Each end of an open AT5 belt, 20 mm wide with its teeth facing down, must be held on the carriage of a linear axis without slipping or creeping. The carriage offers a flat seat with four M4 threads at 30 mm along the belt and 29 mm across it, and the belt's tooth roots run level 5.7 mm above that seat. A cover plate, 40 x 38 mm, presses the belt down from above with the same four screws. The next clamp's centre is 50 mm away along the belt. One strand pulls up to 1,090 N, reversing in strength at every start and stop; two per axis make 800 a year.

Friction alone would creep under a load that changes at every stroke, so the belt is held by its teeth. Eight grooves at 5 mm pitch share 1,090 N, 136 N a tooth. On a flank 20 mm wide and 1.2 mm high that is under 6 MPa.

Eight teeth make the clamp 40 mm long, which leaves 10 mm to its neighbour. It is 38 mm wide, so the screws pass beside the belt and the cords stay whole. The block is 5.7 mm thick and holds the belt at its natural height, with no kink where it enters.

I mill it from 6061-T6. Each groove is slotted 2.6 mm wide and 1.25 mm deep, just over the tooth's 2.5 and 1.2, and a 60° chamfer mill then cuts both flanks. The grooves run straight across the full width, so the cutter passes right through. The four holes are 4.5 mm.

The part in build123d (millimetres):

```python
"""Belt clamp. Its grooves take the belt's teeth."""

import math
from build123d import *

CLEAR = {3: 3.4, 4: 4.5, 5: 5.5}
AT5 = {"pitch": 5, "land": 0.61, "back": 0.89, "tooth": (1.81, 1.25, 1.2, 1.2), "width": 20}
GRIP_TEETH = 8
GRIP_W = 38
GRIP_T = 5.7
GRIP_L = GRIP_TEETH * AT5["pitch"]
GRIP_GROOVE, GRIP_DEEP, GRIP_FLANK = 2.6, 1.25, 30
GRIP_HOLES = [(x, y) for x in (-15, 15) for y in (-14.5, 14.5)]
UP, DOWN = (Align.CENTER, Align.CENTER, Align.MIN), (Align.CENTER, Align.CENTER, Align.MAX)
CUT = Mode.SUBTRACT


def mirrored(half):
    return half + [(-u, v) for u, v in reversed(half)]


def hole(d, depth):
    Cylinder(d / 2, depth, align=DOWN, mode=CUT)


mouth = GRIP_GROOVE / 2 + GRIP_DEEP * math.tan(math.radians(GRIP_FLANK))
with BuildPart() as clamp:
    Box(GRIP_L, GRIP_W, GRIP_T, align=UP)
    with BuildSketch(Plane.XZ):
        with Locations((0, GRIP_T)):
            with GridLocations(AT5["pitch"], 1, GRIP_TEETH, 1):
                Polygon(*mirrored([(GRIP_GROOVE / 2, -GRIP_DEEP), (mouth, 0)]), align=None)
    extrude(amount=GRIP_W, both=True, mode=CUT)
    with Locations(*[(x, y, GRIP_T) for x, y in GRIP_HOLES]):
        hole(CLEAR[4], GRIP_T)

result = clamp.part
```
